At the rear of a drawer slide, one piece stops the middle rail and holds the drawer shut. Heights are from the outer rail's web, lengths from the mid-plane of the tab that carries the piece.

- The tab is steel, 15 mm wide, 1.21 mm thick and 9 mm high, with a bend of 1 mm inside radius at its foot. A 0.6 mm barb on each edge lies between heights 3 and 5.
- The middle rail's end must come to rest 3.5 mm ahead, pushing with up to 150 N.
- The drawer rail's two prongs end in rounded nubs 18.2 mm apart, at heights 5.7 to 8.2. They pass over the piece and rest 1.4 mm behind the mid-plane.
- They must come free at a pull of 7.5 to 30 N.
- The drawer rail's web runs at height 10.3.
- Grease is near; 5 to 40 °C.
- 500,000 a year.

Grease rules out natural rubber, so this is NBR of 70 Shore A, compression moulded with its slot cored. Three lobes of 7 mm diameter stand in a row at 6.4 mm pitch. Their fronts stop the middle rail at 3.5 mm.

Over the end lobes the piece measures 19.8 mm before it is fitted, with 2.7 mm of rubber beyond each end of the slot. Between the tab's edge and a nub there is only 1.6 mm, as the tab is 15 mm wide and the nubs are 18.2 mm apart. So they squeeze the rubber by 1.1 mm a side as they pass and by about 0.8 mm at rest behind the widest point. That step is what holds the drawer; the pull it gives has to be tested.

The slot is 0.81 by 14.4 mm, smaller than the tab both ways, so the rubber grips it and closes under the barbs. A V at the slot's mouth clears the bend at the tab's foot. The piece is 8.7 mm high, which keeps it 1.6 mm below the drawer rail's web. Its edges are rounded by 0.8 mm.

CAD program (CadQuery, mm):

```python
"""Bumper. Three lobes round a slot that grips the barbed tab; the inner rail's fork snaps over the end lobes."""

import math

import cadquery as cq

T = 1.21
TAB_W = 15
BUMPER_W, BUMPER_H, LOBE_PITCH, WAIST_R, BUMPER_EDGE, BUMPER_BORE = 7, 8.7, 6.4, 5, 0.8, 2.4
TIGHT_T, TIGHT_W = 0.4, 0.6  # by which its slot is smaller than the tab

# The waist arcs are tangent to the lobes on either side
lobe_r = BUMPER_W / 2
waist_x = math.sqrt((lobe_r + WAIST_R) ** 2 - (LOBE_PITCH / 2) ** 2)
neck_x = waist_x - WAIST_R
tan_x = waist_x * lobe_r / (lobe_r + WAIST_R)
tan_y = LOBE_PITCH / 2 * lobe_r / (lobe_r + WAIST_R)

bumper = (
    cq.Workplane("XY")
    .moveTo(tan_x, -tan_y)
    .threePointArc((lobe_r, 0), (tan_x, tan_y))
    .threePointArc((neck_x, LOBE_PITCH / 2), (tan_x, LOBE_PITCH - tan_y))
    .threePointArc((0, LOBE_PITCH + lobe_r), (-tan_x, LOBE_PITCH - tan_y))
    .threePointArc((-neck_x, LOBE_PITCH / 2), (-tan_x, tan_y))
    .threePointArc((-lobe_r, 0), (-tan_x, -tan_y))
    .threePointArc((-neck_x, -LOBE_PITCH / 2), (-tan_x, tan_y - LOBE_PITCH))
    .threePointArc((0, -LOBE_PITCH - lobe_r), (tan_x, tan_y - LOBE_PITCH))
    .threePointArc((neck_x, -LOBE_PITCH / 2), (tan_x, -tan_y))
    .close()
    .extrude(BUMPER_H)
    .faces("|Z")
    .edges()
    .fillet(BUMPER_EDGE)
)

slot = (
    cq.Workplane("XY")
    .rect(T - TIGHT_T, TAB_W - TIGHT_W)
    .extrude(BUMPER_H)
    .union(cq.Workplane("XY").circle(BUMPER_BORE / 2).extrude(BUMPER_H))
)

# the slot's mouth clears the tab's bend
mouth = (
    cq.Workplane("XZ")
    .polyline([(-1.5 * T, 0), (1.5 * T, 0), (0, 1.5 * T)])
    .close()
    .extrude((TAB_W - TIGHT_W) / 2, both=True)
)

result = bumper.cut(slot).cut(mouth)
```
